This is the front skin of a floor-cleaning robot; it takes the knocks and passes them to two switches. Datum: robot centre on the floor, Y forward, angles from the right.

- A flat strip, R166 outside, closes it below at Z 23.5. Its 2.2 mm tapping screws stand on R161.5 at 21°, 50°, 77°, 103°, 130° and 159° and reach 7.5 mm in.
- A flush dark window, 1.9 thick, fills about Z 46 to 62 from 22° to 158°. Infrared eyes behind it need Z 51 to 57 open.
- Sprung arms press inside at 55° and 125°, Z 34.5 to 40.5, with about 1 N each.
- It slides back 3 mm. The fixed top's rim is R155.5, its underside at Z 72.6, with a stop edge at R152.8 beneath.
- The fixed rear band starts at Y −5.6 on that rim, slanting 16° rearward.

Worst knock: 3.1 kg at 0.3 m/s. Indoor use, 60,000 a year.

The knock is only 0.14 J (½ × 3.1 × 0.3²), so a 2 mm ABS wall will do. I injection mould the half ring in one piece, its outer face leaning 0.6° from R166 at the foot.

The top folds inward to a lip that ends at R155.8, between Z 70.1 and 71.4. When pushed, it dives under the rim and meets the stop edge after its 3 mm. The ends follow the 16° slant and stand 7.6 mm ahead of the rear band at the rim. They lean back toward the foot, where the gap is about 5 mm, so some 2 mm remain there when the bumper is in.

The window lies in a recess 2 mm deep. Behind it a frame leaves a ledge about 2.7 mm wide for bonding, round an opening from Z 48.7 to 59.3, clear of the eyes.

Six bosses with 1.8 mm pilot holes, 8.5 deep, merge into the wall and take the strip's screws. One slide forms the window, another the inside between bosses and lip. The gate sits on a small rib inside, away from the visible face.

CAD program (CadQuery, mm):

```python
"""Bumper."""

from math import cos, radians, sin, tan
import cadquery as cq

RIM_R = 155.5
CREST_Z, SHOULDER_Z = 73.2, 71.4  # crest and outer edge of the bumper and of the rear band
BUMPER_R = 166
CURL_AT, CURL_CENTRE = 8, 90  # the bumper's ends curl in from this angle, about a centre this far out
GAP_SLANT = 16
BUMPER_END_Y = 2
WINDOW_Z, WINDOW_FROM = (46, 62), 22  # dark sensor window
WALL, DRAFT = 2, 0.6
LEAN = tan(radians(DRAFT))
COVE = 0.8
SMALL_PILOT = 1.8
SMALL_BOSS = 4.8
BUMPER_Z = 23.5
STRIP_SCREW_R, STRIP_SCREW_ANGLES, STRIP_BOSS_Z = 161.5, (21, 50, 77, 103, 130, 159), BUMPER_Z + 9.5
BUMPER_GATE_Y = BUMPER_R - WALL - 0.8  # on a rib inside, over a pocket in the strip


def turned(*profile, start=0, arc=360):
    """A profile of (r, z) revolved about Z."""
    solid = cq.Workplane("XZ").polyline(profile).close().revolve(arc, (0, 0, 0), (0, 1, 0))
    return solid.rotate((0, 0, 0), (0, 0, 1), start)


def bumper_sweep(*profile, curl=22):
    """A profile swept round the front, with both ends curled in."""
    end = turned(*((r - CURL_CENTRE, z) for r, z in profile), start=CURL_AT - curl, arc=curl).translate(
        (CURL_CENTRE * cos(radians(CURL_AT)), CURL_CENTRE * sin(radians(CURL_AT)), 0)
    )
    front = turned(*profile, start=CURL_AT, arc=180 - 2 * CURL_AT)
    return front.union(end).union(end.mirror("YZ"))


def bumper_face(z, depth=0):
    """A profile point of the bumper's drafted outer face, or that far inside it."""
    return BUMPER_R - (z - BUMPER_Z) * LEAN - depth, z


def bumper_band(z0, z1, depth0, depth1, start, flare=0):
    return turned(
        bumper_face(z0 - flare, depth0),
        bumper_face(z0, depth1),
        bumper_face(z1, depth1),
        bumper_face(z1 + flare, depth0),
        start=start,
        arc=180 - 2 * start,
    )


def strip_boss(d, r, length):
    """A drafted boss on the X axis, from r outwards, with a sloping top."""
    slope = turned(
        (155, BUMPER_Z), (170, BUMPER_Z), (170, STRIP_BOSS_Z + 0.9), (155, STRIP_BOSS_Z), start=-90, arc=180
    )
    return (
        cq.Workplane("XY", origin=(r + length / 2, 0, STRIP_BOSS_Z + 1))
        .slot2D(length + d, d)
        .extrude(BUMPER_Z - STRIP_BOSS_Z - 1, taper=DRAFT)
        .intersect(slope)
    )


bumper = bumper_sweep(
    bumper_face(BUMPER_Z),
    bumper_face(SHOULDER_Z),
    (163.8, CREST_Z),
    (161.5, CREST_Z),
    (RIM_R + 0.2, 71.4),
    (RIM_R + 0.2, 70.1),
    bumper_face(69.7, WALL),
    bumper_face(BUMPER_Z, WALL),
)
# The inside corner under the lip
bumper = bumper.edges().filter(lambda e: abs(e.Center().z - 69.7) < 0.01).fillet(COVE)

# Slanted ends, and clearance for the rim
slant = radians(GAP_SLANT)
end_plane = cq.Plane(
    origin=(RIM_R, BUMPER_END_Y, CREST_Z),
    xDir=(cos(slant), -sin(slant), 0),
    normal=(sin(slant), cos(slant), -0.04),
)
behind_gap = cq.Workplane(end_plane).rect(80, 200).extrude(-40)
rim = cq.Workplane("XY", origin=(0, 0, 60)).circle(RIM_R + 0.3).extrude(20)
bumper = bumper.cut(behind_gap).cut(behind_gap.mirror("YZ")).cut(rim)

# Frame, recess and opening of the sensor window
low, high = WINDOW_Z
bumper = (
    bumper.union(bumper_band(low - 3, high + 3, 1, 3.4, WINDOW_FROM - 2, 0.2))
    .cut(bumper_band(low, high, -0.5, WALL, WINDOW_FROM, 0.2))
    .cut(bumper_band(low + 2.7, high - 2.7, 1, 4, WINDOW_FROM + 2, 0.2))
)

# Bosses for the lower strip, with drafted holes for tapping screws
pilot_top = STRIP_BOSS_Z - 1
pilot = turned(
    (0, BUMPER_Z),
    (SMALL_PILOT / 2 + 0.3, BUMPER_Z),
    (SMALL_PILOT / 2, BUMPER_Z + 0.3),
    (SMALL_PILOT / 2 - LEAN * (pilot_top - BUMPER_Z), pilot_top),
    (0, pilot_top),
).translate((STRIP_SCREW_R, 0, 0))
screw_boss = strip_boss(SMALL_BOSS, STRIP_SCREW_R, 1.4).cut(pilot)
for angle in STRIP_SCREW_ANGLES:
    bumper = bumper.union(screw_boss.rotate((0, 0, 0), (0, 0, 1), angle))

gate_rib = strip_boss(2.2, BUMPER_GATE_Y, 1.2).rotate((0, 0, 0), (0, 0, 1), 90)  # the gate's rib
bumper = bumper.union(gate_rib)

result = bumper
```
